A micro servo moves a model helicopter's pushrod through this lever. Owners take it off and refit it.
- Servo shaft: acetal, 20 splines, 3.8 mm over the tips and 3.4 at the roots, from 0.2 to 2.3 mm above the case's flat top.
- The shaft has a central hole for a 1.7 x 5 mm screw with a 3.2 mm head.
- The lever must clear the case's top throughout its swing.
- Pushrod: 1 mm hole, 7.7 mm from the shaft's axis.
- Worst load: 0.12 N m with the servo stalled, 16 N at the pushrod, either way.
- No play on the splines, yet it should push on by thumb.
- Dry to damp air.
- 200,000 a year, for a cheap product.

The horn is moulded in acetal, like the shaft, and yields at about 65 MPa. The arm is 3.7 mm wide and 1.2 thick. At the hub's edge it bends with 16 N x 4.75 mm = 76 N mm, which gives 28 MPa, well below that.

The hub is 5.9 mm across, about 1 mm of wall outside the splines. The socket is drawn 0.02 mm smaller than the shaft, so it goes on by thumb without play. It is 2.0 mm deep under a 1.0 mm floor; the screw clamps that floor on the shaft's end, which holds the hub 0.3 mm above the case. The arm lies flush with the hub's upper face, well clear of the case.

Three short stubs complete a cross. The one opposite the arm takes the gate, away from the pushrod hole; the other two carry no load.

Damp air decides the material. PA6 is tough and cheap to mould, but it then grows by about 1.3%, 0.05 mm across the splines, and the acetal shaft by only 0.01, so the grip of 0.02 would turn into about 0.02 mm of play. A tighter socket would be too stiff for a thumb when dry. An acetal horn grows with the shaft and keeps its grip.

CAD program (CadQuery, mm):

```python
"""Horn, of acetal like the shaft. z = 0 is the hub's underside, 0.3 mm above the case's top; the arm points along +X."""

from math import cos, radians, sin, tan
import cadquery as cq

DRAFT = 0.6
LEAD_IN = 0.2  # chamfer at the socket's mouth
HORN_SCREW_HOLE_D = 1.9
BORE_BREAK = 0.1
SPLINE_D = 3.8  # micro servo spline, 20 teeth
SPLINE_ROOT_D = 3.4
SPLINE_TEETH = 20
SPLINE_GRIP = 0.02  # the horn is a thumb-tight push
HORN_HEIGHT = 3.0
HORN_HUB_D = 5.9
HORN_ARM_WIDTH = 3.7
HORN_ARM_THICKNESS = 1.2
HORN_TIP = 8.9
HORN_STUB = 3.0
LINK_RADIUS = 7.7
LINK_HOLE_D = 1.0
HORN_FLOOR = 1.0


def polar(radius, angle):
    return radius * cos(radians(angle)), radius * sin(radians(angle))


def lead_in(x, y, z, d, size=LEAD_IN, down=False):
    """The cone that chamfers a bore's mouth at z; the bore runs up from there, or down."""
    way = -1 if down else 1
    return cq.Solid.makeCone(d / 2 + size, d / 2 - size, 2 * size, cq.Vector(x, y, z), cq.Vector(0, 0, way))


def spline_outline(z, grip=0.0):
    pitch = 360 / SPLINE_TEETH
    tooth = ((SPLINE_ROOT_D, -0.38), (SPLINE_D, -0.12), (SPLINE_D, 0.12), (SPLINE_ROOT_D, 0.38))
    points = [polar((d - grip) / 2, (k + part) * pitch) for k in range(SPLINE_TEETH) for d, part in tooth]
    return cq.Workplane("XY", origin=(0, 0, z)).polyline(points).close()


under = HORN_HEIGHT - HORN_ARM_THICKNESS
cross = (
    cq.Workplane("XY", origin=(-HORN_STUB, 0, under))
    .box(HORN_STUB + HORN_TIP, HORN_ARM_WIDTH, HORN_ARM_THICKNESS, centered=(False, True, False))
    .union(
        cq.Workplane("XY", origin=(0, 0, under))
        .box(HORN_ARM_WIDTH, 2 * HORN_STUB, HORN_ARM_THICKNESS, centered=(True, True, False))
    )
    .edges("|Z")
    .filter(lambda e: max(abs(e.Center().x), abs(e.Center().y)) > HORN_ARM_WIDTH / 2 + 0.1)
    .fillet(BORE_BREAK)
)
hub = cq.Solid.makeCone(HORN_HUB_D / 2 - HORN_HEIGHT * tan(radians(DRAFT)), HORN_HUB_D / 2, HORN_HEIGHT)

horn = (
    cross.union(cq.Workplane(obj=hub))
    .cut(spline_outline(0, SPLINE_GRIP).extrude(HORN_HEIGHT - HORN_FLOOR))
    .cut(cq.Workplane(obj=lead_in(0, 0, 0, SPLINE_D - LEAD_IN)))
    .faces(">Z")
    .workplane(origin=(0, 0, HORN_HEIGHT))
    .hole(HORN_SCREW_HOLE_D)
    .faces(">Z")
    .workplane(origin=(LINK_RADIUS, 0, HORN_HEIGHT))
    .hole(LINK_HOLE_D)
)

result = horn
```
